A satellite antenna of 45 g has to stand clear above one arm of a spray drone, on an upright tube of 12 mm diameter. The arm is a level octagonal bar, 35 mm across its flats with corners rounded to 8 mm, and this part slides on from its end and must hold anywhere along it without a hole in the bar. Taking heights from the bar's axis, the tube's foot is at 21 mm and the antenna at 90 mm; allow 10 N sideways on the antenna for knocks, expect spray and sun, and plan for 3,000 a year.

The octagon already stops the part from turning, so a clamp only has to take up play and keep the part from sliding along the bar. Against a knock of 10 N that way, at a friction of 0.15, it must press on the bar with 67 N in all, which an M3 screw gives easily. A 42 mm ring, 20 mm long, surrounds the bar. It is slit 1.5 mm wide underneath, and one M3 screw 25 mm below the axis pinches it shut.

Above it stands an 18 mm post with a socket 17 mm deep, into which the tube is bonded. A knock gives 10 N × 69 mm = 0.69 N m at the socket's floor. The post's section of 459 mm³ bears that at 1.5 MPa.

Glass-filled nylon is stiff enough to keep its grip and needs no corrosion protection. The mould opens along the bar, so the octagon widens slightly from its middle towards both ends. A slide forms the tube's socket.

CAD program (CadQuery, mm):

```python
"""Mast base."""

import math
import cadquery as cq

WALL = 3
DRAFT = 0.6
CLEAR = {3: 3.4, 4: 4.5, 5: 5.5, 6: 6.6}
STUB_AF = 35
SLIT = 1.5
PINCH_HALF, PINCH_R = 5.5, 4.5
MAST_D = 12
MAST_FROM = 21
MAST_BASE_D, MAST_BASE_W, MAST_BASE_TOP, MAST_PINCH_Z = 42, 20, 38, -25


def tan(angle):
    return math.tan(math.radians(angle))


def cos(angle):
    return math.cos(math.radians(angle))


def sin(angle):
    return math.sin(math.radians(angle))


def octagon(across):
    r = across / 2 / cos(22.5)
    return [(r * cos(22.5 + 45 * k), r * sin(22.5 + 45 * k)) for k in range(8)]


half = MAST_BASE_W / 2
grow = half * tan(DRAFT)  # draft over half the width

mast = cq.Workplane("XY").circle(MAST_D / 2 + WALL).extrude(MAST_BASE_TOP)

ring = (
    cq.Workplane("XY")
    .polyline([
        (-half, 0),
        (-half, MAST_BASE_D / 2 - grow),
        (0, MAST_BASE_D / 2),
        (half, MAST_BASE_D / 2 - grow),
        (half, 0),
    ])
    .close()
    .revolve(360, (0, 0), (1, 0))
)

ear_height = PINCH_R + 0.5 - MAST_PINCH_Z
ear = (
    cq.Workplane("YZ")
    .center(0, -ear_height / 2)
    .rect(2 * PINCH_HALF, ear_height)
    .extrude(6, taper=DRAFT)
    .mirror("YZ", union=True)
)

# The openings are widest at the outer faces and narrow toward the parting plane
stub = (
    cq.Workplane("YZ", origin=(-half, 0, 0))
    .polyline(octagon(STUB_AF + 2 * grow))
    .close()
    .extrude(half, taper=DRAFT)
    .mirror("YZ", union=True)
)
slit = (
    cq.Workplane("YZ", origin=(-half, 0, -MAST_BASE_D / 2))
    .rect(SLIT + 2 * grow, MAST_BASE_D + 2 * grow)
    .extrude(half, taper=DRAFT)
    .mirror("YZ", union=True)
)

bore_r = (MAST_D + 0.05) / 2
bore = (
    cq.Workplane("XZ")
    .polyline([
        (0, MAST_FROM),
        (bore_r, MAST_FROM),
        (bore_r + (MAST_BASE_TOP - MAST_FROM) * tan(DRAFT), MAST_BASE_TOP),
        (0, MAST_BASE_TOP),
    ])
    .close()
    .revolve(360, (0, 0), (0, 1))
)

pinch = (
    cq.Workplane("XZ", origin=(0, half, MAST_PINCH_Z))
    .circle(CLEAR[3] / 2)
    .extrude(MAST_BASE_W)
)

result = mast.union(ring).union(ear).cut(stub).cut(slit).cut(bore).cut(pinch)
```
